A free-running front wheel of a 930 g model race car turns on this stub axle, which runs in two 5 mm bore flanged bearings whose outer faces are 13.6 mm apart. From the inner of those faces, outward: a 0.5 mm shim follows the second bearing, a 12 mm hexagon with a 5 mm bore lies from 14.6 to 19.6 mm and is driven by a 2 x 12 mm pin centred at 15.6 mm, the wheel's hub bears on the hexagon's outer face, and an M4 washer and lock nut occupy 22.6 to 28.4 mm. Inboard of the first bearing 2.4 mm is free; in a bend the tyre, centred at 18.6 mm, carries 4.5 N upward and 3.6 N sideways at 32.5 mm radius, and 2,000 axles are made a year for dry indoor use.

This is a small round part with a thread, so it is turned from bar and ground to 4.99 mm for the bearings. Stainless 303 cuts freely and needs no coating that would spoil the fit.

A clip groove of 3.2 mm diameter at the inner end holds the axle in its bearings. The end stands 1.85 mm inboard, within the room there.

The shoulder before the M4 thread stops at 19.1 mm, half a millimetre inside the hexagon. The nut can therefore pull wheel and hexagon hard against the cross pin, and no clamping force reaches the bearings. The thread ends 0.7 mm beyond the nut.

The weakest section is the 3 mm relief behind the thread, from 19.1 to 20.7 mm, with 2.65 mm³. The hexagon takes part of the wheel's moment past it; if it took none, the relief would see 3.6 × 32.5 + 4.5 × 2.1 = 126 N mm in a bend, or 48 MPa. Between the relief and the bearings the pin's hole, 2.02 mm, is the weakest. In a bend it sees 3.6 × 32.5 − 4.5 × 3 = 103 N mm. With about 3.8 mm³ of section left, that is 27 MPa. Stainless 303 yields at 190 MPa or more. A kerb strike would bend the axle at one of these two places, and at the relief first if the nut is loose.

CAD program (build123d, mm):

```python
"""Front axle."""

from build123d import *

HEX_Y = 66
HEX_SLOT_DEPTH = 2
AXLE_D = 4.99
BEARING_FLANGE_T = 0.6
AXLE_SHOULDER_Y, AXLE_END_Y = 70.5, 80.5
THREAD_D = 4
RELIEF_D = 3
RELIEF_W = 1.6
PIN_D = 2
PIN_HOLE_D = 2.02
PIN_Y = HEX_Y + HEX_SLOT_DEPTH - PIN_D / 2
CLIP_GROOVE_W = 0.65
CLIP_LAND = 1.2
AXLE_GROOVE_D = 3.2
AXLE_FLAT = 2
FRONT_SEAT_Y = (52, 64.4)
CHAMFER = 0.3


def outline(corners, plane=Plane.XY):
    """A polygon of (u, v) or (u, v, corner radius)."""
    points = [c[:2] for c in corners]
    clockwise = sum(a[0] * b[1] - a[1] * b[0] for a, b in zip(points, points[1:] + points[:1])) < 0
    with BuildSketch(plane) as sketch:
        Polygon(*(points[::-1] if clockwise else points), align=None)
        for u, v, radius in (c for c in corners if len(c) == 3):
            fillet(sketch.vertices().sort_by_distance((u, v, 0))[0], radius)
    return sketch.sketch


def patch(u0, u1, v0, v1, plane=Plane.XY, radius=0):
    return outline([(u, v, radius) if radius else (u, v) for u, v in ((u0, v0), (u1, v0), (u1, v1), (u0, v1))], plane)


def section(corners):
    """Half of a round piece, as (radius, z)."""
    return outline(corners, Plane.XZ)


def axle_profile(seat_y):
    """(radius, z) from the clip's end to the threaded end; z is the distance from the middle of the car.
    The first bearing's outer face, from which the brief measures, is at z = 51.4."""
    bearing_y = seat_y[0] - BEARING_FLANGE_T
    r, groove, start = AXLE_D / 2, bearing_y - CLIP_GROOVE_W, bearing_y - CLIP_GROOVE_W - CLIP_LAND
    return [(r - CHAMFER, start), (r, start + CHAMFER), (r, groove), (AXLE_GROOVE_D / 2, groove), (AXLE_GROOVE_D / 2, bearing_y), (r, bearing_y),
            (r, AXLE_SHOULDER_Y - CHAMFER), (r - CHAMFER, AXLE_SHOULDER_Y), (RELIEF_D / 2, AXLE_SHOULDER_Y), (RELIEF_D / 2, AXLE_SHOULDER_Y + RELIEF_W),
            (THREAD_D / 2, AXLE_SHOULDER_Y + RELIEF_W), (THREAD_D / 2, AXLE_END_Y - 0.5), (THREAD_D / 2 - 0.5, AXLE_END_Y)]


def solid_section(profile):
    return section([(0, profile[0][1]), *profile, (0, profile[-1][1])])


seat_y = FRONT_SEAT_Y
flat_from = None

with BuildPart() as axle:
    revolve(solid_section(axle_profile(seat_y)), Axis.Z)
    if flat_from:
        extrude(patch(AXLE_FLAT, AXLE_D, -AXLE_D, AXLE_D, Plane.XY.offset(flat_from)), AXLE_SHOULDER_Y - flat_from, mode=Mode.SUBTRACT)
    with Locations(Plane.YZ * Pos(0, PIN_Y)):
        Hole(PIN_HOLE_D / 2)

result = axle.part
```
